We need the floor of a servo's gearbox, 50,000 a year, watertight against a cover above and a metal case 2.6 mm below; both have 38 × 17.8 mm openings and are 20.2 mm wide and at least 40.4 mm long outside. Heights are from the upper joint, x from its middle toward the motor: a 5 × 11 × 3 mm bearing is held by its bore at x −10.3, height −1.1 to 1.9, under 222 N sideways, with a 2.2 mm sensor shaft rising through it from a sensor seated at −6; a 1.98 mm pin stands at x 0.7 in a 3.6 × 1.8 mm sleeve topped at −2.5, inside a 16.3 mm wheel at −2.4 to −1.4; a second pin starts at x 9.7, height 2, inside a turning bell bored 8.8 mm up to 4.0; and the motor's face is at x 10.19, height −5.1, with a 5 mm boss and a 3.8 mm pinion up to −1.2. Screws of 2 mm pass at (±17.8, ±7.7), and centre distances may err by 0.06 mm. Two M1.6 screws hold the motor and two 1.7 mm tapping screws the sensor, each pair at y ±6 beside its shaft; the sensor has a 3 mm neck, 1.5 mm high. Round the bearing turns the output gear, with a 13.2 mm hub from −1.1 and a 17.5 mm wheel from 0.4 up.

All these seats must keep their distances, so they belong in one piece. I mould it in PA6-GF30, with the first pin's seat as datum.

The bearing sits on a hollow post, 4.99 mm at the seat and 6.2 mm at the foot, bored 2.45 mm for the sensor shaft. The bearing's 222 N acts 3.3 mm above the floor and bends the foot by less than 40 MPa; a fillet and two ribs stiffen it further. The post is flattened on one side to clear the big wheel.

The second pin stands almost over the motor's pinion. A hood therefore rises from the floor, 8.4 mm across and tapering 3°, inside the bell. It covers the pinion, is open toward the wheel and grips the pin in a 1.96 mm hole.

The motor's boss has a closed 5.02 mm seat. The floor is 1.2 mm thick and sunk into the case. Lips with 0.02 mm of play a side align the cover, and both joint faces have a seal groove 0.6 mm deep.

The model, in CadQuery:

```python
"""Gear deck."""

import math
import cadquery as cq

BODY_L, BODY_W, BODY_R = 40.4, 20.2, 0.7
DECK_H = 2.6
SET_BACK = 0.02  # the deck stands this much inside the aluminium case
WALL = 1.2
CORE_DRAFT = 0.5
LEAD_IN = 0.3
SCREW_X, SCREW_Y = 17.8, 7.7
SCREW_CLEAR_D = 2.2
REGISTER = 1.2  # mouth of the cover and rebates of the case
REGISTER_PLAY, COVER_PLAY = 0.1, 0.02  # a side; the cover carries the upper end of every shaft and fits its lips closely
SPIGOT, LIP = REGISTER - REGISTER_PLAY, REGISTER - COVER_PLAY
TRAY = 0.25  # inner face of spigots and lips
LIP_H = 0.9
LIP_GAP = 7.2
SEAL_LINE = 1.6  # middle of the case seals and of their grooves
GROOVE_W = 0.65
GROOVE_DEPTH = 0.6
EYE_SEAT_D = 3.6
CORNER_RELIEF_R, CORNER_PAD_R = 2, 2.8  # lips and spigots stop short of the screws, which pass through solid pads


class Gear:
    def __init__(self, module, teeth, shift, width):
        self.module, self.teeth, self.shift, self.width = module, teeth, shift, width


MOTOR_PINION, WHEEL_1 = Gear(0.3, 10, 0.3, 1.4), Gear(0.3, 53, -0.3, 1.0)
PINION_1, WHEEL_2 = Gear(0.3, 12, 0.35, 1.8), Gear(0.3, 48, -0.35, 1.2)
PINION_3, OUTPUT_WHEEL = Gear(0.4, 13, 0.1, 5.1), Gear(0.4, 42, -0.1, 4.8)
MOTOR_RELIEF = 0.04  # the first mesh stands this much wide, since the motor's seat lies in the other half of the mould


def centre_distance(pinion, wheel):
    return pinion.module * (pinion.teeth + wheel.teeth) / 2


def tip_d(gear):
    return gear.module * (gear.teeth + 2 + 2 * gear.shift)


OUTPUT_X = -10.3
CENTRE_PIN_X = OUTPUT_X + centre_distance(PINION_3, OUTPUT_WHEEL)
END_PIN_X = CENTRE_PIN_X + centre_distance(PINION_1, WHEEL_2)
MOTOR_X = CENTRE_PIN_X + centre_distance(MOTOR_PINION, WHEEL_1) + MOTOR_RELIEF
THRUST = 0.1  # a shank stands proud of its wheel as the thrust face
BREAK = 0.1
GEAR_GAP = 0.3
BELL_ROOF = 1.2
INSERT_L = 1.8
INSERT_SEAT_D = 3.52
INSERT_BOSS_D = 5.8
INSERT_PROUD = 0.15
PINION_1_Z = -2.5
WHEEL_1_Z = PINION_1_Z + THRUST
WHEEL_2_Z = WHEEL_1_Z + WHEEL_1.width + GEAR_GAP
PINION_3_Z = WHEEL_1_Z + WHEEL_1.width + PINION_1.width
WHEEL_3_Z = PINION_3_Z + PINION_3.width
HUB_Z = WHEEL_2_Z  # the hub of the output gear and its bearing reach down to just above wheel 1
BELL_H = WHEEL_3_Z - GEAR_GAP - WHEEL_2_Z
PINION_2_Z = WHEEL_2_Z + BELL_H - BELL_ROOF - THRUST
END_PIN_Z = 2
LOWER_BEARING_BORE, LOWER_BEARING_W = 5, 3
SLIP = 0.01  # play of the standing bearing rings on their moulded seats
RELIEF = 0.2
WHEEL_GAP = 0.2  # round the tips of wheel 1 and of the output wheel
DECK_FLOOR_Z, MOTOR_Z, POT_Z = -2.9, -5.1, -6
DECK_BOTTOM_Z = DECK_FLOOR_Z - WALL
WHEEL_ROOM_D = tip_d(WHEEL_1) + 2 * WHEEL_GAP
HOOD_D, HOOD_DRAFT, HOOD_CEILING, HOOD_SEAT_D = 8.4, 3, 1.5, 3.2
END_PIN_SEAT_D = 1.96  # as tight as the nylon bears; the cover carries the pin's other end and keeps it in
BEARING_POST_D, POST_BORE, POST_FILLET = 6.2, 2.45, 0.4
POT_BOSS_D, POT_PILOT_D, POT_SEAT_D, POT_SEAT_BOSS_D = 3.4, 1.4, 3.1, 5.4
MOTOR_PAD_W, MOTOR_SEAT_D = 4.4, 5.02  # the seat is closed all round the motor's boss
MOTOR_SCREW_Y = 6
MOTOR_SCREW_CLEAR_D = 1.8
POT_EAR_Y = 6
POT_BUSH_H = 1.5
SCREWS = [(x, y) for x in (-SCREW_X, SCREW_X) for y in (-SCREW_Y, SCREW_Y)]


def level(z, x=0):
    return cq.Workplane("XY", origin=(x, 0, z))


def at_height(part, z):
    """The edges of a part that lie flat at height z."""
    return part.edges().filter(lambda e: abs(e.Center().z - z) < 0.001)


def border(distance):
    """The outline that keeps a distance from the rectangle through the four case screws."""
    return cq.Sketch().rect(2 * (SCREW_X + distance), 2 * (SCREW_Y + distance)).vertices().fillet(distance)


def band_outline():
    return cq.Sketch().rect(BODY_L - 2 * SET_BACK, BODY_W - 2 * SET_BACK).vertices().fillet(BODY_R)


def outer_edges(part, z, distance):
    """The edges at height z that run along that outline."""
    return at_height(part, z).filter(
        lambda e: abs(e.Center().x) > SCREW_X + distance - 0.001 or abs(e.Center().y) > SCREW_Y + distance - 0.001
    )


def seal_groove(z, depth):
    """The groove of a case seal, which opens into a round seat for the eye at each screw."""
    return (
        level(z).placeSketch(border(SEAL_LINE + GROOVE_W / 2)).extrude(depth)
        .cut(level(z).placeSketch(border(SEAL_LINE - GROOVE_W / 2)).extrude(depth))
        .union(level(z).pushPoints(SCREWS).circle(EYE_SEAT_D / 2).extrude(depth))
    )


def spigot(z, height, distance, hollow=True):
    """A locating wall or plug inside the register, open at the four screws."""
    wall = level(z).placeSketch(border(distance)).extrude(height)
    if hollow:
        wall = wall.cut(level(z).rect(2 * (SCREW_X + TRAY), 2 * (SCREW_Y + TRAY)).extrude(height))
    return wall.cut(level(z).pushPoints(SCREWS).rect(2 * CORNER_RELIEF_R, 2 * CORNER_RELIEF_R).extrude(height))


def drafted_boss(x, z, d, height, lean):
    """A round boss standing at height z; d is its size at the foot."""
    return level(z, x).circle(d / 2).extrude(height, taper=lean)


def motor_way():
    """The motor's seat, and above it the room for its pinion under the hood's cap."""
    return (
        level(MOTOR_Z, MOTOR_X).circle(MOTOR_SEAT_D / 2).extrude(DECK_FLOOR_Z - MOTOR_Z)
        .union(drafted_boss(MOTOR_X, DECK_FLOOR_Z, MOTOR_SEAT_D, HOOD_CEILING - DECK_FLOOR_Z, HOOD_DRAFT))
    )


def deck_tray():
    pads = (
        level(0).pushPoints(SCREWS).rect(2 * CORNER_PAD_R, 2 * CORNER_PAD_R).extrude(DECK_FLOOR_Z)
        .edges("|Z").fillet(WALL)
    )
    return (
        level(0).rect(2 * (SCREW_X + TRAY), 2 * (SCREW_Y + TRAY)).extrude(DECK_FLOOR_Z)
        .cut(pads)
        .union(level(0, CENTRE_PIN_X).circle(WHEEL_ROOM_D / 2).extrude(DECK_FLOOR_Z))
    )


def hood():
    """Stands over the motor pinion and carries the end pin. It is open toward wheel 1, where only the nose of its cap reaches out."""
    top = PINION_2_Z - RELIEF
    nose_d = MOTOR_SEAT_D - 2 * (HOOD_CEILING - DECK_FLOOR_Z) * math.tan(math.radians(HOOD_DRAFT)) - BREAK
    return (
        drafted_boss(END_PIN_X, DECK_FLOOR_Z, HOOD_D, top - DECK_FLOOR_Z, HOOD_DRAFT)
        .cut(
            level(DECK_FLOOR_Z, CENTRE_PIN_X).rect(WHEEL_ROOM_D, BODY_W)
            .extrude(top - DECK_FLOOR_Z, taper=-CORE_DRAFT)
        )
        .cut(motor_way())
        .union(drafted_boss(MOTOR_X, HOOD_CEILING, nose_d, top - HOOD_CEILING, CORE_DRAFT))
        .union(level(PINION_2_Z, END_PIN_X).circle(HOOD_SEAT_D / 2).extrude(-RELIEF))
        .cut(level(PINION_2_Z, END_PIN_X).circle(END_PIN_SEAT_D / 2).extrude(END_PIN_Z - PINION_2_Z))
    )


post_top = HUB_Z + LOWER_BEARING_W
deck = level(0).placeSketch(band_outline()).extrude(-DECK_H, taper=CORE_DRAFT)

# seal grooves above and below
deck = deck.cut(seal_groove(0, -GROOVE_DEPTH)).cut(seal_groove(-DECK_H, GROOVE_DEPTH))

# lips into the cover, left out where wheel 1 slides in and beside the output wheel
lips = (
    spigot(0, LIP_H, LIP)
    .cut(level(0, CENTRE_PIN_X).rect(WHEEL_ROOM_D, BODY_W).extrude(LIP_H))
    .cut(level(0, OUTPUT_X).rect(LIP_GAP, BODY_W).extrude(LIP_H))
    .cut(level(0, OUTPUT_X).rect(BODY_W, LIP_GAP).extrude(LIP_H))
    .cut(level(0, OUTPUT_X).circle(tip_d(OUTPUT_WHEEL) / 2 + WHEEL_GAP).extrude(LIP_H))
)
deck = deck.union(lips)
deck = outer_edges(deck, LIP_H, LIP).chamfer(LEAD_IN)

# tray, sunk into the case, which its outside fits
deck = deck.union(spigot(-DECK_H, DECK_BOTTOM_Z + DECK_H, SPIGOT, hollow=False))
deck = outer_edges(deck, DECK_BOTTOM_Z, SPIGOT).chamfer(LEAD_IN)
deck = deck.cut(deck_tray())

# post of the lower bearing, flattened beside wheel 1 and rounded into the floor
flat_x = LOWER_BEARING_BORE / 2 + BREAK
flat_y = math.sqrt((BEARING_POST_D / 2) ** 2 - flat_x**2)
deck = deck.union(
    level(DECK_FLOOR_Z, OUTPUT_X)
    .moveTo(flat_x, flat_y)
    .threePointArc((-BEARING_POST_D / 2, 0), (flat_x, -flat_y))
    .close()
    .extrude(HUB_Z - DECK_FLOOR_Z, taper=CORE_DRAFT)
)
deck = (
    at_height(deck, DECK_FLOOR_Z)
    .filter(lambda e: math.hypot(e.Center().x - OUTPUT_X, e.Center().y) < BEARING_POST_D / 2 + BREAK)
    .fillet(POST_FILLET)
)
deck = deck.union(level(HUB_Z, OUTPUT_X).circle((LOWER_BEARING_BORE - SLIP) / 2).extrude(LOWER_BEARING_W))
deck = at_height(deck, post_top).chamfer(LEAD_IN)

# bosses of the potentiometer, ribbed to the post above and below the floor
rib_h = HUB_Z - GEAR_GAP - POT_Z
deck = (
    deck.union(level(POT_Z, OUTPUT_X).rect(WALL, 2 * (SCREW_Y + TRAY)).extrude(rib_h))
    .union(
        level(POT_Z, OUTPUT_X).pushPoints([(0, -POT_EAR_Y), (0, POT_EAR_Y)])
        .circle(POT_BOSS_D / 2).extrude(rib_h)
    )
    .union(level(POT_Z, OUTPUT_X).circle(POT_SEAT_BOSS_D / 2).extrude(DECK_BOTTOM_Z - POT_Z))
    .cut(level(POT_Z, OUTPUT_X).circle(POT_SEAT_D / 2).extrude(POT_BUSH_H + RELIEF))
    .cut(level(post_top, OUTPUT_X).circle(POST_BORE / 2).extrude(POT_Z - post_top, taper=-CORE_DRAFT))
)

# motor pad and seat, the foot of the centre pin, and the hood
pad_h = DECK_BOTTOM_Z - MOTOR_Z
deck = (
    deck.union(level(MOTOR_Z, MOTOR_X).rect(MOTOR_PAD_W, 2 * (SCREW_Y + TRAY)).extrude(pad_h))
    .union(level(MOTOR_Z, MOTOR_X).circle(HOOD_D / 2).extrude(pad_h))
    .union(level(MOTOR_Z, CENTRE_PIN_X).circle(INSERT_BOSS_D / 2).extrude(pad_h))
    .cut(motor_way())
)
deck = (
    at_height(deck, MOTOR_Z)
    .filter(lambda e: e.geomType() == "CIRCLE" and abs(e.radius() - MOTOR_SEAT_D / 2) < 0.001)
    .chamfer(RELIEF)
)
insert_z = PINION_1_Z - INSERT_PROUD
deck = (
    deck.union(level(insert_z, CENTRE_PIN_X).circle(INSERT_BOSS_D / 2).extrude(-INSERT_L / 2))
    .cut(level(insert_z, CENTRE_PIN_X).circle(INSERT_SEAT_D / 2).extrude(INSERT_PROUD - INSERT_L))
    .union(hood())
)

# screw holes
deck = (
    deck.copyWorkplane(level(PINION_2_Z))
    .pushPoints([(OUTPUT_X, -POT_EAR_Y), (OUTPUT_X, POT_EAR_Y)])
    .hole(POT_PILOT_D)
    .pushPoints([(MOTOR_X, -MOTOR_SCREW_Y), (MOTOR_X, MOTOR_SCREW_Y)])
    .hole(MOTOR_SCREW_CLEAR_D)
    .pushPoints(SCREWS)
    .hole(SCREW_CLEAR_D)
)

result = deck
```
